The camera under a toy quadcopter sits in a two-part case. Design the lower part. Datum: the joint between the halves, z up; y to the rear from the craft's centre; mm.

- Upper half: 30.4 wide, from y -22.8 to 31.6; ahead of y -7 it narrows to 24.6 at the nose. Its corners have a radius of 3. Its 1.4 screws come down to z -4 at (±9.9, -13.6) and (±7.5, 19.3).
- Video board: 22 x 30 x 0.8, middle at y 7, top at z 0, with 1.5 holes at (-8, -5) and (8, 12). The rear screws pass through it. A chip below it reaches z -1.8. It gives off 1 W.
- Lens ball: radius 6.3, pivots 2.4 across on the line y -19.8, z 0, ending at x ±9.6. Rings round the pivots need flat faces at x ±7.6. It looks forward and tilts 38° down.
- A lug on the ball, at x 5.3, reaches y -10.3; its underside is at z -0.9 when level and needs a stop.
- Ground: 50 below. Needed: 100,000 a year.

The board, the lens and the screws all want exact seats in a light tray, so I mould it in ABS with a 0.9 mm wall, 7 mm deep.

The front screw bosses rise to the joint. The rear ones stop at z -0.8, under the board, so the same screws clamp board and case. Two more posts carry 1.3 mm pins that place the board by its 1.5 mm holes.

The nose is notched for the ball. Blocks on both sides of the notch give the rings their flat faces and hold half-round seats for the pivots; the upper half closes them. The notch's round end starts at y -19.4 and alone would make these faces curve in behind the pivots, by 0.2 mm at the edge of the 4.4 mm rings. A straight cut therefore carries them on at x ±7.6 to the blocks' rear ends at y -17.4, past the rings' edge at y -17.6. A small post ends 0.05 mm under the ball's lug and stops the lens at level. The notch is open below, so the lens can look down.

One watt in a closed case needs an outlet, so each flank has eight slots of 1.9 x 1 mm. The flanks also carry two bevelled terraces, and behind them the wall is moved in so that it keeps its thickness.

CAD program (FreeCAD, mm):

```python
"""Camera bottom. Heights here are above the ground: the joint between the halves, the brief's z 0, is at z 50.5."""

import math
import FreeCAD as App
import Part
from FreeCAD import Vector

DRAFT = 0.7
PILOT = 1.1
BOSS = 3.2
CAMERA_SEAM, CASE_WALL = 50.5, 0.9
CASE_HALF, CASE_NOSE, CASE_TAIL, NOSE_TAPER = 15.2, -22.8, 31.6, (2.9, -7)
CASE_ROWS = [(0, 0, 0, 0, 0), (2.5, 0.35, 0.3, 0.3, 17), (4.6, 1.9, 1.5, 1.5, 48), (6.1, 4.5, 3.8, 3.3, 66), (7, 7.4, 7, 5.4, 74)]
TERRACES, BEVEL = [(7, 43.5, -5.5, 25.8, 0.45), (9.8, 44.5, -3.9, 24.4, 0.9)], 40  # x and height of the inner edge, front, rear, depth; the slope of their steps
GATE_DIMPLE, GATE_Y = (2.6, 0.25), 23.5
GILL_X, GILL_Y, GILL_PITCH, GILLS = 12.6, -0.6, 3.27, 8
LENS_Y = -19.8
PIVOT_D = 2.4
NOTCH_R = 7.6
LUG_X, LUG, LUG_LONG = 5.3, (1.8, 1.8), 9.55
CASE_SCREWS, CASE_SEAT = [(-9.9, -13.6), (9.9, -13.6), (-7.5, 19.3), (7.5, 19.3)], 52.5
WIFI = (22, 30, 0.8)
WIFI_PINS = [(-8, -5), (8, 12)]


def polar(r, angle):
    return r * math.cos(math.radians(angle)), r * math.sin(math.radians(angle))


def at(shape, *spots):
    """Copies of a shape, one at each x, y."""
    return [shape.translated(Vector(x, y, 0)) for x, y in spots]


def pin(d, root, tip, draft=DRAFT):
    """An upright boss or core pin, d across at its tip and wider toward its root."""
    long = tip - root
    if not draft:
        return Part.makeCylinder(d / 2, long, Vector(0, 0, root))
    return Part.makeCone(d / 2 + long * math.tan(math.radians(draft)), d / 2, long, Vector(0, 0, root))


def frustum(foot, top):
    """A flat-sided solid between two polygons with matching corners."""
    sides = [[foot[k - 1], foot[k], top[k], top[k - 1]] for k in range(len(foot))]
    faces = [Part.Face(Part.makePolygon(points + points[:1])) for points in [foot, top] + sides]
    return Part.makeSolid(Part.Shell(faces))


def rib(long, wide, root, tip):
    """An upright rib or block, long by wide at its tip and larger toward its root."""
    ends = []
    for z, more in ((root, (tip - root) * math.tan(math.radians(DRAFT))), (tip, 0)):
        x, y = long / 2 + more, wide / 2 + more
        ends.append([Vector(-x, -y, z), Vector(x, -y, z), Vector(x, y, z), Vector(-x, y, z)])
    return frustum(*ends)


def rounded(corners):
    """A closed outline from its corners, each a point and a radius."""
    arcs = []
    for k, (point, radius) in enumerate(corners):
        back = (corners[k - 1][0] - point).normalize()
        ahead = (corners[(k + 1) % len(corners)][0] - point).normalize()
        half = back.getAngle(ahead) / 2
        reach = radius / math.tan(half)
        middle = point + (back + ahead).normalize() * (radius / math.sin(half) - radius)
        arcs.append(Part.Arc(point + back * reach, middle, point + ahead * reach))
    edges = []
    for arc, following in zip(arcs, arcs[1:] + arcs[:1]):
        edges += [Part.LineSegment(arc.EndPoint, following.StartPoint).toShape(), following.toShape()]
    return Part.Wire(edges)


def case_body(inset=0.0):
    """The camera case below its seam; with an inset, what lies that far under its surface."""
    sections = []
    for k, (high, flank, nose, tail, slope) in enumerate(CASE_ROWS):
        across, down = polar(inset, slope)
        half, front, rear = CASE_HALF - flank - across, CASE_NOSE + nose + across, CASE_TAIL - tail - across
        z = CAMERA_SEAM - (high - (inset if k == 4 else down))
        corner = 3 - inset / 2
        right = [(half - NOSE_TAPER[0], front, corner), (half, NOSE_TAPER[1], 30), (half, rear, corner)]
        outline = right + [(-x, y, r) for x, y, r in right[::-1]]
        sections.append(rounded([(Vector(x, y, z), r) for x, y, r in outline]))
    return Part.makeLoft(sections, True, False, False, 8)


def terrace(edge, high, front, rear, floor, under=0.0):
    """The bevelled recess of both flanks, down to the surface that lies floor under the skin; with under, all that lies so near it."""
    tall = 6.2 + floor + under
    ends = []
    for rise in (0, tall):
        z = CAMERA_SEAM - 9 + rise
        inset = rise * math.tan(math.radians(3))
        slant = inset * math.hypot(1, 0.3)  # the front and rear sides run 0.3 outward per mm of x
        inner, outer = slant - 0.3 * inset, slant + 0.3 * inset
        ends.append([
            Vector(edge - 2 + inset, front + 0.4 - under + inner, z),
            Vector(edge + 10 - inset, front - 3.2 - under + outer, z),
            Vector(edge + 10 - inset, rear + 3.2 + under - outer, z),
            Vector(edge - 2 + inset, rear - 0.4 + under - inner, z),
        ])
    below = Part.makeBox(80, 80, 40, Vector(-40, -40, under - 40))
    below = below.rotated(Vector(0, 0, 0), Vector(0, 1, 0), -BEVEL).translated(Vector(edge, 0, high))
    recess = frustum(*ends).common(below)
    recess = recess.fuse(recess.mirror(Vector(0, 0, 0), Vector(1, 0, 0)))
    return recess.cut(case_body(floor + under))


def pivot_seats():
    long = 2 * NOTCH_R + 4.6
    return Part.makeCylinder(PIVOT_D / 2 + 0.1, long, Vector(-long / 2, LENS_Y, CAMERA_SEAM), Vector(1, 0, 0))


def lens_notch():
    r = NOTCH_R + 0.1
    end = Part.makeCone(r, r - 9 * math.tan(math.radians(DRAFT)), 9, Vector(0, LENS_Y + 0.4, CAMERA_SEAM - 8))
    # keeps the rings' faces straight, past the rear ends of their blocks
    block = rib(2 * NOTCH_R, 15.2, CAMERA_SEAM - 8, CAMERA_SEAM + 1).translated(Vector(0, LENS_Y - 5, 0))
    return end.fuse(block)


low, board = CAMERA_SEAM - 7, CAMERA_SEAM - WIFI[2]

room = case_body(CASE_WALL)
for row in TERRACES:
    room = room.cut(terrace(*row, CASE_WALL))
posts = at(pin(GATE_DIMPLE[0], low + CASE_WALL / 2, low + CASE_WALL + GATE_DIMPLE[1], 45), (0, GATE_Y))
posts += at(pin(BOSS, low, CAMERA_SEAM + 1), *CASE_SCREWS[:2])
posts += at(pin(BOSS - 0.2, low, board), *CASE_SCREWS[2:])
posts += at(pin(2.3, low, board), *WIFI_PINS)
posts += at(rib(1.8, 6, low, CAMERA_SEAM + 1), *[(side * (NOTCH_R + 0.4), LENS_Y - 0.6) for side in (-1, 1)])
posts += at(rib(LUG[0], 3, low, CAMERA_SEAM - LUG[1] / 2 - 0.05), (LUG_X, LENS_Y + LUG_LONG - 1.3))  # the lens's level stop
room = room.cut(posts)

case = case_body()
for row in TERRACES:
    case = case.cut(terrace(*row))
case = case.cut(at(pin(GATE_DIMPLE[0] - 0.8, low - 0.1, low + GATE_DIMPLE[1], 55), (0, GATE_Y)))
case = case.cut(room)
case = case.fuse(at(pin(1.3, board, CAMERA_SEAM + 0.4, 0), *WIFI_PINS))
case = case.cut(lens_notch())
case = case.cut(pivot_seats())

holes = at(pin(PILOT, CASE_SEAT - 6.7, CAMERA_SEAM + 1, 0), *CASE_SCREWS)
for side in (1, -1):
    gill = Part.makeBox(1.9, 1, 6, Vector(-0.95, -0.5, low)).rotated(Vector(0, 0, 0), Vector(0, 0, 1), side * 12)
    holes += at(gill, *[(side * GILL_X, GILL_Y + k * GILL_PITCH) for k in range(GILLS)])
case = case.cut(holes)

result = case
Part.show(result)
```
